Job: carry the small swinging latch on the handle of hand snips, and set how stiffly it turns.

Stack, from the outside in:
- latch, 1.2 mm thick, hole 5.0 mm;
- wave washer for M5, which needs a gap of 0.7 mm, within 0.1 mm, to give the right friction;
- handle wall, 2 mm thick, hole 4.0 mm.

Behind the wall is a channel 6.8 mm wide. The return spring's 2 mm wire, fitted after the rivet is set, runs along the middle of the channel, right behind this hole. A 7 mm hole in its far wall, in line with this one, is the only way in for a tool.

The latch turns 57° and pulls sideways with 18 N when locked. Closing the joint must not change the washer's gap. The head may stand 3 mm above the latch. The tool is used in rain. 200,000 a year.

The washer's gap must come from the rivet itself, not from the force that sets it. So the body is 4.85 mm thick and exactly 1.9 mm long, the latch's 1.2 mm plus the 0.7 mm gap, and ends in a shoulder on the handle wall. The setting force passes through that shoulder and the body to the outer head, and latch and washer stay free as long as the body does not yield.

The body's 18.5 mm² of soft steel yield at about 350 N/mm², so at 6.5 kN. Pressing the whole set head flat in one stroke would take about 36 mm² × 600 N/mm² = 22 kN. That would shorten the body and jam it in the latch. So the tenon is set by orbital riveting, which needs about a fifth of that force, 4.4 kN, and the machine is capped at 5 kN.

A 4 mm tenon goes through the wall and is set inside the channel. The set head is 6.8 mm across, so its punch passes the 7 mm hole opposite. Behind its tip the punch is necked to 5.5 mm, which leaves room for a tilt of 4°. The set head is 1.4 mm high, as is the outer head, and stays 1 mm clear of the spring's wire. Fastening to the near wall alone is enough for an 18 N pull, and it keeps the far wall's position out of the gap.

The rivet is cold headed from 23MnB4 and nickel plated. It is left unhardened so that the tenon can be set cold.

The part in CadQuery (millimetres):

```python
"""Latch rivet."""

import cadquery as cq

PIN_D, TENON_STEP, PIN_PLAY = 5, 1, 0.15
SHEET = 2
HEAD_D, HEAD_H, HEAD_R = 6.8, 1.4, 0.6
WAVE_GAP = 0.7
LATCH_T = 1.2


def make_rivet(hole, head, grip):
    """A shoulder rivet as set, with the underside of its head at z = 0."""
    body = (hole - PIN_PLAY) / 2
    tenon = (hole - TENON_STEP) / 2
    return (
        cq.Workplane("XZ")
        .moveTo(0, HEAD_H)
        .lineTo(head / 2 - HEAD_R, HEAD_H)
        .tangentArcPoint((head / 2, HEAD_H - HEAD_R), relative=False)
        .lineTo(head / 2, 0)
        .lineTo(body, 0)
        .lineTo(body, SHEET - grip)
        .lineTo(tenon, SHEET - grip)
        .lineTo(tenon, -grip)
        .lineTo(head / 2, -grip)
        .lineTo(head / 2, -grip - HEAD_H + HEAD_R)
        .tangentArcPoint((head / 2 - HEAD_R, -grip - HEAD_H), relative=False)
        .lineTo(0, -grip - HEAD_H)
        .close()
        .revolve(360, (0, 0), (0, 1))
    )


result = make_rivet(PIN_D, HEAD_D, LATCH_T + WAVE_GAP + SHEET)
```
